Please close the open end of a bag arm on a lab machine. The arm is a polished stainless tube, Ø19 outside with a 2.5 wall, cut square. Disinfectant must not run into it, and a sleeve or glove must not catch on it. The last hanger bar straddles the tube's end: its outer wall has a half-round notch of Ø19.4 about the tube's axis and reaches 2 mm past the end, so whatever you add has to pass that notch. Nothing pulls on the plug; it only gets knocked. It stays in for good. 150 a year.

The tube's end needs a cover that wears like the tube, so the plug is turned from stainless 303. Two diameters and a few chamfers are a short lathe job.

The head is Ø19, flush with the tube, so there is no step to catch a glove, and it lies within the bar's Ø19.4 notch. It is 3 thick, which brings its face 1 mm past the bar's wall, where it can be wiped. Its edge has a 0.5 chamfer.

The shank is Ø14.5, for a tube whose end is bored to Ø14.6. That leaves 0.05 all round for adhesive, which also seals the joint. At 12 long it keeps the plug straight when knocked. The tube's own bore won't do: a drawn wall of 2.5 varies by about 10%, or 0.25, so the bore can be anything from 13.5 to 14.5. A shank of Ø13.9, made for the nominal Ø14, would be 0.4 too thick to enter the tightest tube, and in the widest the head could sit 0.3 off centre and leave a step. So the pole's designer is asked to have this end bored to Ø14.6, true to its outside and 13 deep, before the tube is bent. That cleans up even the widest bore and leaves a wall of 2.2. A press fit would need the bore held to about 0.02, which adhesive doesn't. A 0.5 chamfer leads the shank in.

The model, in CadQuery:

```python
"""Pole plug."""

import cadquery as cq

POLE_D = 19
POLE_END_BORE = 14.6  # the tube's end is bored to this, 13 deep
PLUG_HEAD = 3

r, inside = POLE_D / 2, POLE_END_BORE / 2 - 0.05

result = (
    cq.Workplane("XZ")
    .polyline(
        [
            (0, PLUG_HEAD),
            (r - 0.5, PLUG_HEAD),
            (r, PLUG_HEAD - 0.5),
            (r, 0),
            (inside, 0),
            (inside, -11.5),
            (inside - 0.5, -12),
            (0, -12),
        ]
    )
    .close()
    .revolve(360, (0, 0), (0, 1))
)
```
